Please design the short link that pulls a gripper's finger linkage shut. It joins a pin on the sliding crosshead to a pin on the swinging outer link, 36 mm away. Both pins are 4 mm and turn in dry flanged bushes, 5.5 mm outside, pressed in from both sides. Each bush is 3.25 mm long under a flange 0.75 mm thick.

The link works between two bars 9.7 mm apart, flanges included. It pulls with up to 740 N and swings through 42°.

Two fixed hubs, 7 mm across, stand in its path. Measured from the crosshead pin along the line to the other pin, the first hub comes to 12.9 mm along and 6.6 mm to one side when the jaws are open. The second comes to 25.4 mm along and 8.5 mm to the other side when they are closed.

Indoor use with some oil; 1,000 a year.

The force is modest; the two hubs give this link its shape. I start from a bar 10 mm wide with round ends, which leaves 2.25 mm round each bush. A plain bar would run into both hubs, so each side gets a notch of 4.5 mm radius, centred where its hub comes. That leaves 1 mm all round. The notches are 2.9 and 1.0 mm deep, with 3 mm blends at their mouths.

Thickness is 8 mm. With two 0.75 mm flanges it makes 9.5 mm, so 0.2 mm of end play remains between the bars.

At the deeper notch 7.1 mm of width is left. Direct pull gives 740 / (7.1 × 8) = 13 MPa, and the offset of the section about 16 MPa more. That is small for 7075.

Profile and bores are milled and the bores reamed, which holds the 36 mm between centres. Chamfers of 0.5 mm lead the bushes in. The part is anodised, with the bores masked.

CAD program (CadQuery, mm):

```python
"""Coupler."""

from math import asin, cos, degrees, radians, sin, sqrt
import cadquery as cq

OPENING = 90
A, B = cq.Vector(16.2, 100.5), cq.Vector(30.2, 83.8)
LINK_L, CRANK_L, COUPLER_L = 55, 24, 36
F_X = 15.7
LINK_W = 10
CORE_T = 8
TIP_BOTTOM = 7
TIP_L = 40
TIP_T = 6
TIP_POCKET = 3.2
PAD_T = 2.5
TOE_IN = 0.3  # the fingers lean in by what the pivots' play gives back under the grip, so the pads shut tips first and then flat
PAD_SEAT = LINK_W / 2 + TIP_T - TIP_POCKET
PAD_REACH = (PAD_SEAT + PAD_T) * cos(radians(TOE_IN)) + (TIP_BOTTOM + TIP_L) * sin(radians(TOE_IN))
OPEN_ANGLE = degrees(asin((OPENING / 2 + PAD_REACH - A.x) / LINK_L))
SHUT_ANGLE = degrees(asin((PAD_REACH - A.x) / LINK_L))


def linkage(angle):
    """E and F with the links leaning outward by this angle."""
    along = cq.Vector(sin(radians(angle)), cos(radians(angle)))
    e = B + along * CRANK_L
    return e, cq.Vector(F_X, e.y - sqrt(COUPLER_L**2 - (e.x - F_X) ** 2))


E, F = linkage(OPEN_ANGLE)
E_SHUT, F_SHUT = linkage(SHUT_ANGLE)
BUSH_D = 5.5
BUSH_LEAD_IN = 0.5
NOTCH_R, NOTCH_BLEND = 4.5, 3  # the couplers pass the hubs at both ends of the stroke


def rims(part, d):
    """The circular edges of this diameter."""
    return part.edges("%CIRCLE").filter(lambda e: abs(2 * e.radius() - d) < 1e-4)


def bar(length):
    return (
        cq.Workplane("XY")
        .center(length / 2, 0)
        .slot2D(length + LINK_W, LINK_W)
        .extrude(CORE_T / 2, both=True)
    )


notches = [
    cq.Plane(origin=F, xDir=E - F, normal=(0, 0, 1)).toLocalCoords(B),
    cq.Plane(origin=F_SHUT, xDir=E_SHUT - F_SHUT, normal=(0, 0, 1)).toLocalCoords(A),
]

coupler = (
    bar(COUPLER_L)
    .cut(cq.Workplane("XY").pushPoints(notches).circle(NOTCH_R).extrude(CORE_T / 2, both=True))
    .edges("|Z")
    .filter(lambda e: 1 < e.Center().x < COUPLER_L - 1)
    .fillet(NOTCH_BLEND)
    .faces(">Z")
    .workplane(origin=(0, 0, 0))
    .pushPoints([(0, 0), (COUPLER_L, 0)])
    .hole(BUSH_D)
)
coupler = rims(coupler, BUSH_D).chamfer(BUSH_LEAD_IN)

result = coupler
```
